This part feeds both liquid chambers of an air-driven pump from one suction hose and stands the pump on its base. Measure from the floor and the pump's middle. The hose port is 1-11.5 NPT, facing front, 36.5 mm up. Each chamber has a flat 42 mm round port face centred 110 mm to the side and 53 mm up, facing down and outward at 45°, with a 34 mm seal pocket to be covered. The chambers start 1.1 mm too far out and slide inward during tightening. Four upright 3/8 in carriage bolts with 9.7 mm square necks stand 116.5 mm to the side and 36 mm to front and rear. Each pulls 7.4 kN, and each chamber port pushes outward with about 10.5 kN. Floor bolts are 3/8 in, at 171.5 by 105 mm. Liquid reaches 8.6 bar and 70 °C. We need 4,000 a year.

The two branches are also the tie between the chambers, so strength matters as much as flow. I use A356 aluminium, gravity die cast on a sand core and heat treated to T6. The core forms a 22 mm passage inside a 35 mm tube, leaving 6.5 mm of wall. The tubes end in blends of 6 mm at the inlet boss and 12 mm at the gussets, where the tie load turns into the brackets.

The 45° port faces are milled 43 mm wide and run 7 mm outward through the skirts, so a chamber can sit too far out and still slide home. Cast slots 10.5 mm wide stop the square bolt necks from turning. The shelf is 11 mm thick, spot-faced to 9.2 mm over the bolt heads. Open slots in the 127 mm long feet accept the floor bolts. Soles, port faces and bolt seats are milled, and the pipe thread is cut on the lathe.

The model, in CadQuery:

```python
"""Inlet manifold."""

import math
import cadquery as cq

INCH = 25.4
DRAFT = 1.2  # the casting parts in the upright plane through the middles of both chamber ports
STOCK = 1.5  # on cast faces that are machined
EDGE_R = 1.5
NPT_1 = (33.25, INCH / 11.5)
PIPE_TAPER, PIPE_TURNS, PIPE_RUN_OUT = 1 / 16, 8, 1.75
PIPE_HEIGHT = 0.67  # of the pitch; the crests are about 0.1 lower than the standard's least
AXIS_Z = 138
LOWER = cq.Location((110, 0, -85), (0, 1, 0), -45)
SADDLE_R, SADDLE_CORNER, SADDLE_RUN = 24.5, 3, 7  # the lower faces run out through the skirts, for the chambers slide in as the nuts pull
LOW_PASSAGE_R = 11
BEND_R = 20
PRINT_L = 18
PORT_BLEND = 6
GUSSET_BLEND = 12
INLET_Z, INLET_FACE, INLET_R, LOW_TUBE_R, LOW_SLOPE = 36.5, 34, 23.5, 17.5, 10.5
GUSSET_X, SKIRT_X, BRACKET_Y, SHELF_T, SKIRT_H, SKIRT_R = (96, 104), (125, 132), 48, 11, 39, 15
LOW_SHELF_Z = 34.5
SPOT_DEPTH = 1.8
HEAD_Z = LOW_SHELF_Z + SPOT_DEPTH
BOLT_X = 116.5
BOLT_Y = 36
BOLT_SLOT = 10.5
HEAD_SPOT = 22
FOOT_X, FOOT_W, FOOT_L, FOOT_T, FOOT_SLOT, FOOT_SLOT_Y = 171.5 / 2, 38, 127, 10.5, 10.5, 45
RAISED = cq.Location((0, 0, AXIS_Z))
LOW_PORT = RAISED * LOWER
PORT_X, _, PORT_Z = LOW_PORT.toTuple()[0]


def outline(points):
    """A polygon; a third number rounds that corner."""
    shape = cq.Sketch().face(cq.Wire.makePolygon([cq.Vector(*point[:2], 0) for point in points], close=True))
    for x, y, *radius in points:
        if radius:
            shape = shape.reset().vertices(cq.selectors.NearestToPointSelector((x, y, 0))).fillet(radius[0])
    return shape.reset()


def mirrored(points):
    """The corners of a symmetric outline, from those of its right half."""
    return points + [(-x, *rest) for x, *rest in reversed(points) if x]


def turned(points):
    """The outline (x, z) revolved."""
    return cq.Workplane("XZ").placeSketch(outline(points)).revolve(360, (0, 0, 0), (0, 1, 0))


def drafted(points, reach, radius=3):
    """The outline (x, z) drawn to both sides of the parting, with draft."""
    section = outline([(*point, radius) for point in points])
    return cq.Workplane("XZ").placeSketch(section).extrude(reach, both=True, taper=DRAFT)


def new_edges(body, *parts):
    """The edges of a body that none of its parts had."""
    old = cq.Compound.makeCompound([edge for part in parts for edge in part.edges().vals()])

    def is_new(edge):
        return any(cq.Vertex.makeVertex(*p.toTuple()).distance(old) > 1e-3 for p in edge.positions([0.3, 0.6]))

    return body.edges().filter(is_new)


def pipe_sizes(thread, turns):
    """Major diameter, minor diameter and depth of a pipe thread, so many turns in from its face."""
    major, pitch = thread
    d = major - PIPE_TAPER * turns * pitch
    return d, d - 2 * PIPE_HEIGHT * pitch, turns * pitch


def pipe_port(thread):
    """A taper thread down from z = 0, and the bore in which it runs out."""
    (mouth, _, _), (major, minor, depth), (_, end, bored) = (pipe_sizes(thread, n) for n in (0, PIPE_TURNS, PIPE_TURNS + PIPE_RUN_OUT))
    return turned([(0, 0), (0, -bored), (end / 2, -bored), (minor / 2, -depth), (major / 2, -depth), (mouth / 2, 0)])


def bracket(shelf_z, way, gusset):
    """Gusset, shelf and skirt at a manifold's end. Heights count along way (1: up) from the shelf's outer face; gusset is its edge (y, height, radius)."""
    (g0, g1), (s0, s1), end = GUSSET_X, SKIRT_X, gusset[-1][1] - 4
    section = [(g0, SHELF_T), (s0, SHELF_T), (s0, SKIRT_H + 4), (s1, SKIRT_H + 4), (s1, 0), (g1, 0), (g1, end), (g0, end)]
    edge = [(0, SKIRT_H, 100), (BRACKET_Y, SKIRT_H - 1, SKIRT_R), *gusset]
    walls = drafted([(x, shelf_z + way * h) for x, h in section], BRACKET_Y + 1)
    side = (
        cq.Workplane("YZ", origin=(g0 - 1, 0, 0))
        .placeSketch(outline(mirrored([(y, shelf_z + way * h, r) for y, h, r in edge])))
        .extrude(s1 - g0 + 2)
    )
    return new_edges(walls.intersect(side), walls, side).fillet(EDGE_R)


def open_slot(width, start, end):
    """A cast slot along +y that widens toward its mouth."""
    flare = (end - start) * math.tan(math.radians(DRAFT))
    return outline(mirrored([(width / 2, start, width / 2 - 0.5), (width / 2 + flare, end)]))


def low_bend(turn):
    """The point (x, z) in the middle of the right branch's bend, so many degrees past its port."""
    angle = math.radians(45 - turn)
    return (
        PORT_X + BEND_R * (math.cos(angle) - math.sqrt(0.5)),
        PORT_Z + BEND_R * (math.sin(angle) - math.sqrt(0.5)),
    )


def low_pipe(past, radius):
    """The right branch, from past its port to the middle of the manifold."""
    x, z = PORT_X - past * math.sqrt(0.5), PORT_Z + past * math.sqrt(0.5)
    bend = 135 + LOW_SLOPE
    path = (
        cq.Workplane("XZ")
        .moveTo(x, z)
        .lineTo(PORT_X, PORT_Z)
        .threePointArc(low_bend(bend / 2), low_bend(bend))
        .polarLine(100, 180 - LOW_SLOPE)
    )
    return (
        cq.Workplane(cq.Plane((x, 0, z), (0, 1, 0), (1, 0, -1)))
        .circle(radius)
        .sweep(path)
        .intersect(cq.Workplane("XY").box(200, 200, 200, centered=(False, True, True)))
    )


def low_core():
    """The passage of the inlet manifold, with its three core prints."""
    inlet = turned([(0, -13), (12.8, -13, 10), (13.8, INLET_FACE + PRINT_L), (0, INLET_FACE + PRINT_L)])
    return (
        low_pipe(PRINT_L, LOW_PASSAGE_R)
        .mirror("YZ", union=True)
        .union(inlet.rotate((0, 0, 0), (1, 0, 0), 90).translate((0, 0, INLET_Z)))
    )


def foot():
    tip, thin = FOOT_L / 2, FOOT_L / 2 * math.tan(math.radians(DRAFT))
    mouth = FOOT_SLOT / 2 + (tip - FOOT_SLOT_Y) * math.tan(math.radians(DRAFT))
    plan = outline(mirrored([
        (FOOT_SLOT / 2, -FOOT_SLOT_Y, FOOT_SLOT / 2 - 0.5),
        (mouth, -tip, 2.5),
        (FOOT_W / 2 - thin, -tip, 5),
        (FOOT_W / 2, 0, 50),
        (FOOT_W / 2 - thin, tip, 5),
        (mouth, tip, 2.5),
        (FOOT_SLOT / 2, FOOT_SLOT_Y, FOOT_SLOT / 2 - 0.5),
    ]))
    side = outline(mirrored([(0, -STOCK - thin), (tip + 1, -STOCK), (tip + 1, FOOT_T - thin), (0, FOOT_T, 100)]))
    block = cq.Workplane("XY", origin=(0, 0, -FOOT_T)).placeSketch(plan).extrude(3 * FOOT_T)
    slab = cq.Workplane("YZ", origin=(-FOOT_W, 0, 0)).placeSketch(side).extrude(2 * FOOT_W)
    return (
        new_edges(block.intersect(slab), block, slab)
        .filter(lambda edge: edge.Center().z > 0)
        .fillet(EDGE_R)
    )


def low_blend():
    """Where the right branch runs into its gusset."""
    wall = GUSSET_X[0] + 0.7
    x, z = low_bend(135 + LOW_SLOPE)
    slope = math.radians(LOW_SLOPE)
    branch = cq.Workplane(cq.Plane((x, 0, z), (0, 1, 0), (-math.cos(slope), 0, math.sin(slope)))).cylinder(40, LOW_TUBE_R - 0.1)
    return (
        cq.Workplane("XY", origin=(wall, 0, 0))
        .box(2, 2 * BRACKET_Y, 2 * BRACKET_Y, centered=(False, True, True))
        .union(branch)
        .intersect(cq.Workplane("XY").box(wall + 1, 200, 200, centered=(False, True, True)))
        .edges("%ELLIPSE")
        .fillet(GUSSET_BLEND)
        .intersect(
            cq.Workplane("XY").box(
                2 * SKIRT_X[0], 2 * (LOW_TUBE_R + GUSSET_BLEND + 3), LOW_SHELF_Z + SHELF_T - 1, centered=(True, True, False)
            )
        )
    )


def low_casting():
    face = PORT_X - PORT_Z - STOCK * math.sqrt(2)  # x - z on the cast port face
    slots = (  # for the bolts' square necks
        cq.Workplane("XY", origin=(BOLT_X, 0, LOW_SHELF_Z - 1))
        .placeSketch(open_slot(BOLT_SLOT, BOLT_Y - BOLT_SLOT + 1, BRACKET_Y + 1))
        .extrude(SHELF_T + 2)
        .mirror("XZ", union=True)
    )
    branches = (
        low_pipe(0.5, LOW_TUBE_R)
        .union(bracket(LOW_SHELF_Z, 1, [(BRACKET_Y, -1.5, 3), (36.5, -9, 12), (35.5, -29, 2)]))
        .union(low_blend())
        .cut(slots)
        .union(drafted([(98, 38), (128, 38), (128, 128 - face), (98, 98 - face)], 25))  # saddle of the port
        .union(foot().translate((FOOT_X, 0, 0)))
        .mirror("YZ", union=True)
    )
    inlet = (
        turned([(0, -19), (INLET_R + 0.7, -19, 18), (INLET_R - 0.5, INLET_FACE + STOCK), (0, INLET_FACE + STOCK)])
        .rotate((0, 0, 0), (1, 0, 0), 90)
        .translate((0, 0, INLET_Z))
    )
    return new_edges(branches.union(inlet), branches, inlet).fillet(PORT_BLEND).cut(low_core())


saddle = (
    cq.Workplane("XY")
    .center(SADDLE_RUN / 2, 0)
    .slot2D(SADDLE_RUN + 2 * SADDLE_R, 2 * SADDLE_R)
    .extrude(20)
    .faces("<Z")
    .edges()
    .fillet(SADDLE_CORNER)
)
saddles = cq.Workplane(obj=saddle.val().moved(LOW_PORT)).mirror("YZ", union=True)

inlet_face = cq.Workplane("XZ", origin=(0, -INLET_FACE, INLET_Z)).circle(INLET_R + 1).extrude(5)
inlet_thread = pipe_port(NPT_1).rotate((0, 0, 0), (1, 0, 0), 90).translate((0, -INLET_FACE, INLET_Z))  # 1-11.5 NPT

head_spots = (
    cq.Workplane("XY", origin=(0, 0, HEAD_Z))
    .rarray(2 * BOLT_X, 2 * BOLT_Y, 2, 2)
    .circle(HEAD_SPOT / 2)
    .extrude(-10)
)

manifold = (
    low_casting()
    .intersect(cq.Workplane("XY").box(400, 200, 200, centered=(True, True, False)))
    .cut(saddles)
    .cut(inlet_face)
    .cut(inlet_thread)
    .cut(head_spots)
)

result = manifold
```
